This piece joins a six-axis robot's turning joint to its pedestal. Datum: centre of the bottom face, rear toward -X.

- Below: a plate 836 mm across, with M24 threads at (±330, ±235) and (±235, ±330) and 20 mm pins at (0, ±330).
- Above, at z = 230: a reducer with a 160 mm spigot, eighteen M16 threads on a 320 mm circle and an 8 mm pin at (120, 0). Its oil drains at radius 120, -130°, to a valve with an M16 x 1.5 thread on the outside. Cables rise through its middle, and an earth lead ends inside this piece on an M6 screw at (-70, 90).
- Rear: a 220 x 160 mm connector panel at x = -385, centred at z = 112, whose plugs and cables pass inside.
- Rear, at z = 216: stop plates on four M16 and four 10 mm pins, 325 to 365 mm from the axis, and a small dowelled bracket foot.
- Crash loads: 150 kN m of tilting, and 167 kN sideways at 298 mm radius.
- 400 a year; washed down.

The load comes in on a 320 mm circle and leaves through bolts over 400 mm from the axis. A bell that widens downward joins the two directly and leaves its inside free for cables. Ductile iron, sand cast, gives the bell, panel housing and stop pad in one piece, and withstands the crash.

At the throat the wall is 16 mm on a mean radius of about 200 mm. 150 kN m / (π x 200² x 16) gives 75 MPa.

The roof is 30 mm thick. The reducer's screws pass up through it, and the open underside lets a hexagon key reach them. The bolt pads are 28 mm thick on a 20 mm flange. A cored window of 176 x 116 mm lets the harness in behind the panel.

The faces toward pedestal, reducer and stop plates carry 3 mm of stock and are milled. The drain runs down into the roof and out sideways, so oil never enters the cable room.

The model, in CadQuery:

```python
"""Base."""

import math
import cadquery as cq

STOCK = 3                       # on cast faces that are machined
LEAD_IN = 0.8                   # chamfer on bores and spigots
DOWEL_D, DOWEL_L = 8, 20        # ISO 2338, half in each piece
SHEAR_D = 10
SHEAR_IN = 16
PRESS = 0.02
PITCH = {6: 1, 8: 1.25, 16: 2}
CLEAR = {16: 17.5, 24: 25}


def polar(r, angle):
    return r * math.cos(math.radians(angle)), r * math.sin(math.radians(angle))


def evenly(count, start=0):
    return [start + 360 * k / count for k in range(count)]


def on_circle(d, angles):
    return [polar(d / 2, a) for a in angles]


def both_sides(half):
    """The points of an outline that is symmetric about X, from those on one side."""
    return [*half, *[(x, -y) for x, y in half[::-1]]]


def corners_of(w, h):
    return [(w / 2, h / 2), (-w / 2, h / 2), (-w / 2, -h / 2), (w / 2, -h / 2)]


def disc(d, z, height, spots=((0, 0),)):
    return cq.Workplane("XY", origin=(0, 0, z)).pushPoints(spots).circle(d / 2).extrude(height)


def clipped_square(side, corner):
    """A square with its corners cut off."""
    a, b = side / 2, side / 2 - corner
    return [(a, b), (b, a), (-b, a), (-a, b), (-a, -b), (-b, -a), (b, -a), (a, -b)]


def spin(profile):
    """Revolves (radius, height) points about Z."""
    return cq.Workplane("XZ").polyline(profile).close().revolve(360, (0, 0, 0), (0, 1, 0))


def pad(plane, w, h, r, depth, slope=8):
    """An oblong cast pad that widens from its top, on the plane, down into the wall."""
    grow = depth * math.tan(math.radians(slope))
    top = cq.Sketch().rect(w, h).vertices().fillet(r)
    foot = cq.Sketch().rect(w + 2 * grow, h + 2 * grow).vertices().fillet(r + grow)
    return cq.Workplane(plane).placeSketch(top, foot.moved(cq.Location((0, 0, -depth)))).loft()


def drilled(face, spots, steps, above=0, point=140):
    """Blind holes into a face. steps: diameters and depths, from the mouth down; above: metal over the face."""
    profile, z = [(0, above)], above
    for d, depth in steps:
        profile += [(d / 2, z), (d / 2, -depth)]
        z = -depth
    profile.append((0, z - steps[-1][0] / 2 / math.tan(math.radians(point / 2))))
    tool = spin(profile).val()
    return cq.Workplane(face).pushPoints(spots).eachpoint(lambda loc: tool.moved(loc), True)


def tapped(face, spots, d, depth, fine=0, above=0):
    pitch = fine or PITCH[d]
    return drilled(face, spots, [(d, depth), (round(d - pitch + 0.01, 1), depth + math.ceil(2.5 * pitch))], above)


def reamed(face, spots, d, depth):
    return drilled(face, spots, [(d, depth), (round(d - 0.3, 1), depth + 0.5)])


def screw_depth(size, grip, length):
    return math.ceil(length - grip + 1.5 * PITCH[size])


PLUG_D = 16
PLUG_PITCH = 1.5
LUG_T = 2

A1_SPIGOT = 160
DRAIN_R = 120
DRAIN_ANGLE = 130
BASE_T = 28
BASE_SPOTS = corners_of(660, 470) + corners_of(470, 660)
BASE_PINS = [(0, 330), (0, -330)]
PIN_D = 20
BASE_H, BASE_SIDE, BASE_CORNER, BASE_WEB = 230, 754, 150, 20
BELL = [(300, BASE_WEB), (258, 52), (226, 112), (208, 175), (202, BASE_H + STOCK)]
BELL_WALL, BASE_ROOF = 16, 30
PANEL_X, PANEL_Z, PANEL_W, PANEL_H, PANEL_T = -385, 112, 220, 160, 4  # connector housing
PANEL_FACE = cq.Plane((PANEL_X, 0, PANEL_Z), (0, 1, 0), (-1, 0, 0))
PANEL_SPOTS = corners_of(PANEL_W - 22, PANEL_H - 22) + [(0, PANEL_H / 2 - 11), (0, 11 - PANEL_H / 2)]
REDUCER_FACE = cq.Plane((0, 0, BASE_H), (1, 0, 0), (0, 0, 1))
THROAT_R = 204
PORT_FACE = cq.Plane((*polar(THROAT_R, -DRAIN_ANGLE), BASE_H - BASE_ROOF / 2), (0, 0, 1), (*polar(1, -DRAIN_ANGLE), 0))
EARTH_FACE = cq.Plane((-70, 90, BASE_H - BASE_ROOF), (1, 0, 0), (0, 0, -1))
WINDOW_W, WINDOW_H, HOUSING_TOP = PANEL_W - 44, PANEL_H - 44, PANEL_Z + PANEL_H / 2
DOG_PLATE_T = 15
DOG_GAP = 62
DOG_Z, DOG_PAD_X, DOG_PAD_W, DOG_PAD_H = 216, 316, 132, 212
DOG_FACE = cq.Plane((0, 0, DOG_Z), (-1, 0, 0), (0, 0, 1))
ZERO_X = 362
BRACKET_T = 12
ZERO_FACE = cq.Plane((-ZERO_X, 0, DOG_Z), (-1, 0, 0), (0, 0, 1))
ZERO_SPOTS = corners_of(20, 42)


def bell(points, floor):
    return (
        cq.Workplane("XZ")
        .moveTo(*points[0])
        .spline(points[1:], includeCurrent=True)
        .lineTo(0, points[-1][1])
        .lineTo(0, floor)
        .lineTo(points[0][0], floor)
        .close()
        .revolve(360, (0, 0, 0), (0, 1, 0))
    )


def base_skin():
    corners = clipped_square(BASE_SIDE, BASE_CORNER - 40)
    plate = cq.Sketch().polygon([*corners, corners[0]]).vertices().fillet(40)
    skin = cq.Workplane("XY", origin=(0, 0, -STOCK)).placeSketch(plate).extrude(BASE_WEB + STOCK, taper=3)
    skin = skin.union(bell(BELL, 0))
    for turn in evenly(4, 45):
        place = cq.Plane((*polar(565 / math.sqrt(2), turn), BASE_T + STOCK), (*polar(1, turn + 90), 0), (0, 0, 1))
        skin = skin.union(pad(place, 200, 66, 32, BASE_T - 10))
    housing = (
        cq.Workplane("YZ", origin=(PANEL_X, 0, 0))
        .polyline([(PANEL_W / 2 + 4, -STOCK), (PANEL_W / 2, HOUSING_TOP), (-PANEL_W / 2, HOUSING_TOP), (-PANEL_W / 2 - 4, -STOCK)])
        .close()
        .extrude(240)
        .edges("|X and >Z")
        .fillet(8)
    )
    dog_pad = cq.Plane((-DOG_PAD_X, 0, DOG_Z + STOCK), (-1, 0, 0), (0, 0, 1))
    return skin.union(housing).union(pad(dog_pad, DOG_PAD_W, DOG_PAD_H, 10, 40, 2))


def base_core():
    inside = [(r - BELL_WALL * f, z) for (r, z), f in zip(BELL[1:4], (1.5, 1.2, 1))]
    window = (
        cq.Workplane("YZ", origin=(PANEL_X - 40, 0, PANEL_Z))
        .rect(WINDOW_W, WINDOW_H)
        .extrude(290)
        .edges("|X")
        .fillet(15)
    )
    return (
        bell([(268, 6), *inside, (188, BASE_H - BASE_ROOF - STOCK)], -40)
        .union(disc(150, 100, BASE_H - 60))
        .union(window)
    )


pilot_r = A1_SPIGOT / 2
cuts = [
    # floor face
    cq.Workplane("XY").rect(BASE_SIDE + 24, BASE_SIDE + 6).extrude(-STOCK - 1),
    # dog plate face
    cq.Workplane("XY", origin=(-DOG_PAD_X, 0, DOG_Z)).rect(DOG_PAD_W + 12, DOG_PAD_H + 16).extrude(STOCK + 1),
    # screw face
    disc(352, BASE_H - BASE_ROOF, -STOCK - 1),
    # reducer face
    disc(412, BASE_H, STOCK + 2),
    # reducer pilot
    spin([(0, -BASE_ROOF), (pilot_r, -BASE_ROOF), (pilot_r, -LEAD_IN), (pilot_r + LEAD_IN, 0), (0, 0)]).translate((0, 0, BASE_H)),
    # reducer output screws
    disc(CLEAR[16], BASE_H, -BASE_ROOF, on_circle(320, evenly(18))),
    # base bolts
    disc(CLEAR[24], 0, BASE_T, BASE_SPOTS),
    disc(48, BASE_T, STOCK + 1, BASE_SPOTS),
    # locating pins
    disc(PIN_D, 0, BASE_WEB, BASE_PINS),
    # dog plate screws and shear pins
    tapped(DOG_FACE, both_sides([(358, 54), (350, 91)]), 16, screw_depth(16, 2 * DOG_PLATE_T + DOG_GAP, 120)),
    reamed(DOG_FACE, both_sides([(327, 24), (322, 70)]), SHEAR_D - PRESS, SHEAR_IN),
    # zero foot screws and dowels
    tapped(ZERO_FACE, ZERO_SPOTS[::2], 8, screw_depth(8, BRACKET_T, 25)),
    reamed(ZERO_FACE, ZERO_SPOTS[1::2], DOWEL_D, DOWEL_L / 2),
    # reducer dowel
    reamed(REDUCER_FACE, [(120, 0)], DOWEL_D, DOWEL_L / 2 + 1),
    # panel screws
    tapped(PANEL_FACE, PANEL_SPOTS, 6, screw_depth(6, PANEL_T, 16)),
    # drain ways
    drilled(PORT_FACE, [(0, 0)], [(10, THROAT_R - DRAIN_R)], above=3, point=118),
    drilled(REDUCER_FACE, [polar(DRAIN_R, -DRAIN_ANGLE)], [(10, BASE_ROOF / 2 + 5)], point=118),
    # A1 drain
    tapped(PORT_FACE, [(0, 0)], PLUG_D, 13, fine=PLUG_PITCH, above=3),
    # earth screw
    tapped(EARTH_FACE, [(0, 0)], 6, screw_depth(6, LUG_T, 8)),
]

base = base_skin().cut(base_core())
for tool in cuts:
    base = base.cut(tool, clean=False)

result = base
```
